Three electronic modules ride on this top member of a spraying drone's centre frame: 56 x 42 mm at the centre, 54 x 34 mm at (0, 80) and 52 x 38 mm at (0, −80), all stuck down with tape. It also closes the arm clamps, whose M4 bolts stand 98 and 148 mm out along each diagonal, 20 mm either side of it, and shares each arm's 77 N m with a lower member 35 mm beneath. From above, a fitter must reach leg screws with 7.6 mm heads at (±100.9, ±70) and (±125.9, ±70), board screws with 5.5 mm heads at radius 40 mm, 22.5° from the x axis and every 90° on, and with two fingers four plugs, 16 mm wide, that end 59 mm out on the diagonals; leads rise at both sides and the front, the cover leaves 136 mm to each side and 168 mm along the diagonals, and the yearly need is 300.

Access decides most of this plate. Over each plug a 34 x 44 mm window, turned to the diagonal, leaves 14 mm on either side of the plug for a finger. Holes of 9 mm over the leg screws and 7 mm over the board screws let heads and driver through, so legs and board can be tightened with the frame closed.

The side windows, 48 x 44 mm, and the front one, 70 x 20 mm, pass leads; its twin at the rear only saves 7 g. The end windows begin 101 mm from the centre, 2 mm beyond the nearest module, so every module keeps its full taped area.

It is 2 mm 6061-T6, laser cut, because all these openings then come from one flat cut. The outline is 268 x 260 mm with corners cut at 158 mm, which covers the outer clamps and stays inside the cover.

The model, in build123d:

```python
"""Upper plate."""

import math
from build123d import *

CLEAR = {3: 3.4, 4: 4.5, 5: 5.5}
ARM_Z = 514
PLATE_T, PLATE_X, PLATE_Y, PLATE_CORNER = 2, 134, 130, 158
CLAMP_H = 17.5
CLAMP_BOLT = 20
CLAMP_RS = (98, 148)
LOWER_Z = ARM_Z - CLAMP_H - PLATE_T
PDB_HOLE_R = 40
LEG_SPLAY, SKID_X, SKID_Z, LEG_Y = 18, 274, 17, 70
LEG_TOP = (LOWER_Z - SKID_Z) / math.cos(math.radians(LEG_SPLAY))  # where the leg's axis meets the lower plate
LEG_SCREWS = (-18, 7)  # along x from the leg's axis, in the lower plate
LEG_FRAME = Pos(SKID_X, 0, SKID_Z) * Rot(0, -LEG_SPLAY, 0)
LEG_TOP_X = (LEG_FRAME * Pos(0, 0, LEG_TOP)).position.X


def polar(radius, angle):
    return radius * math.cos(math.radians(angle)), radius * math.sin(math.radians(angle))


def octagon(half_x, half_y, corner):
    """Corners of a rectangle whose own corners are cut off square to the diagonals, at that distance from the centre."""
    reach = corner * math.sqrt(2)
    quarter = [(half_x, reach - half_x), (reach - half_y, half_y)]
    half = quarter + [(-x, y) for x, y in quarter[::-1]]
    return half + [(-x, -y) for x, y in half]


CLAMP_HOLES = [(Rot(0, 0, 45 + 90 * k) * Pos(r, y, 0)).position for k in range(4) for r in CLAMP_RS for y in (-CLAMP_BOLT, CLAMP_BOLT)]
LEG_HOLES = [(side * (LEG_TOP_X + x), side * y) for side in (1, -1) for y in (-LEG_Y, LEG_Y) for x in LEG_SCREWS]
PDB_HOLES = [polar(PDB_HOLE_R, 22.5 + 90 * k) for k in range(4)]
PLUG_WINDOWS = [(Rot(0, 0, 45 + 90 * k) * Pos(61, 0), 34, 44) for k in range(4)]  # two fingers reach each arm's plug
UPPER_WINDOWS = [(Pos(96, 0), 48, 44), (Pos(-96, 0), 48, 44), (Pos(0, -111), 70, 20), (Pos(0, 111), 70, 20), *PLUG_WINDOWS]
UPPER_DRILLING = [(LEG_HOLES, 9), (PDB_HOLES, 7)]  # the screws of the leg sockets and of the distribution board are reached through these
windows = UPPER_WINDOWS
holes = UPPER_DRILLING

with BuildPart() as plate:
    with BuildSketch() as plan:
        Polygon(*octagon(PLATE_X, PLATE_Y, PLATE_CORNER), align=None)
        fillet(plan.vertices(), 8)
        for at, width, length in windows:
            with Locations(at):
                RectangleRounded(width, length, 6, mode=Mode.SUBTRACT)
        for places, d in [(CLAMP_HOLES, CLEAR[4]), *holes]:
            with Locations(*places):
                Circle(d / 2, mode=Mode.SUBTRACT)
    extrude(amount=PLATE_T)

result = plate.part
```
